Upper front skin for an indoor delivery robot, above its scanner slot. y is measured forward from the drive axle, z up from the floor.

It is welded to the body's side skins, which are 1.2 mm thick and 470 mm apart outside. Their front ends run from y = 320 at z = 370 down to y = 295 at z = 192. A level plate, 1.2 mm thick with its underside at z = 192, closes the slot below and is welded to you. The deck inside reaches y = 372.5 at z = 368, with front corners of 44 mm radius, and needs a gap of about 1 mm.

A depth camera, 85 x 20 mm with round ends, looks out at z = 207, aimed 8 degrees below level. Its bracket hangs on two M3 studs, 110 mm apart.

Shoes and trolleys knock this skin, and hands touch its top edge. We build 300 a year and have no drawing press.

With no drawing press, the panel must be a single developable sheet. It is laser-cut from 1.2 mm DC01, to match the skins it is welded to, and both corners are rolled.

The face leans out by 8 degrees, parallel to the ends of the side skins, from y = 350 at the slot to 375 at the top. The same lean aims the camera, so it can sit flush in the face without a wedge.

The corners have 45 mm outside radius, following the deck's. The legs reach 55 mm back from the face, measured level, or 54.5 mm square to it, which leaves 9.5 mm of flat metal beyond each corner. The seam therefore lies on a flat, where it can be welded and ground flush.

The camera's opening is 86 x 21 mm with full round ends, 0.5 mm clear all round. Two 3 mm holes take pressed-in studs. The cut edges are brushed to a 0.25 mm break while the blank is flat, then the welded hood is powder-coated.

The part in CadQuery (millimetres):

```python
"""Front panel."""

import math
import cadquery as cq

HALF = 235
DECK = 370
SKIN = 1.2
SHEET_BREAK = 0.25  # large blanks that a hand meets are brushed on both faces before they are bent; holes under 10 stay square for nuts and studs
FRONT_CORNER = 45
FRONT, FRONT_LEAN, FRONT_LEG = 375, 8, 55
SLOT_HIGH = 192
CAMERA_W = 85
CAMERA_H = 20
CAMERA_Z = 207
CAMERA_STUDS = (-55, 55)
RIGHT = (1, 0, 0)


def sin(degrees):
    return math.sin(math.radians(degrees))


def cos(degrees):
    return math.cos(math.radians(degrees))


def tan(degrees):
    return math.tan(math.radians(degrees))


def front_y(z):
    return FRONT - (DECK - z) * tan(FRONT_LEAN)


CAMERA = cq.Plane((0, front_y(CAMERA_Z), CAMERA_Z), RIGHT, (0, cos(FRONT_LEAN), -sin(FRONT_LEAN)))


def break_edges(piece, t):
    """Breaks the cut edges of a sheet t thick on both faces."""
    cuts = [face for face in piece.faces().vals() if 2 * face.Area() < t * sum(edge.Length() for edge in face.Edges())]
    rims = [edge for face in cuts for edge in face.Edges() if abs(edge.Length() - t) > 0.01]
    return piece.newObject(rims).chamfer(SHEET_BREAK)


def front_wrap(y, z, lean, z0, z1, leg):
    """The faces of a sheet round the front between two heights: its face passes y at height z and leans out by lean; its sides reach back by leg."""
    depth = leg * cos(lean)
    outline = (
        cq.Sketch()
        .push([(0, -depth / 2)])
        .rect(2 * HALF, depth)
        .reset()
        .vertices(">Y")
        .fillet(FRONT_CORNER)
    )
    band = cq.Workplane(origin=(0, 0, z0)).box(1000, 1000, z1 - z0, centered=(True, True, False))
    mould = (
        cq.Workplane(cq.Plane((0, y, z), RIGHT, (0, sin(lean), cos(lean))))
        .workplane(offset=-300)
        .placeSketch(outline)
        .extrude(600)
        .intersect(band)
    )
    return [f for f in mould.faces().vals() if abs(f.normalAt().z) < 0.9 and f.normalAt().y > -0.5]


skins = [face.thicken(-SKIN) for face in front_wrap(FRONT, DECK, FRONT_LEAN, SLOT_HIGH, DECK, FRONT_LEG)]
panel = cq.Workplane(obj=skins[0].fuse(*skins[1:]).clean())

panel = panel.cut(cq.Workplane(CAMERA).slot2D(CAMERA_W + 1, CAMERA_H + 1).extrude(4, both=True))
panel = break_edges(panel, SKIN)

# the stud holes stay square
studs = cq.Workplane(CAMERA).pushPoints([(x, 0) for x in CAMERA_STUDS]).circle(3 / 2).extrude(8, both=True)
result = panel.cut(studs)
```
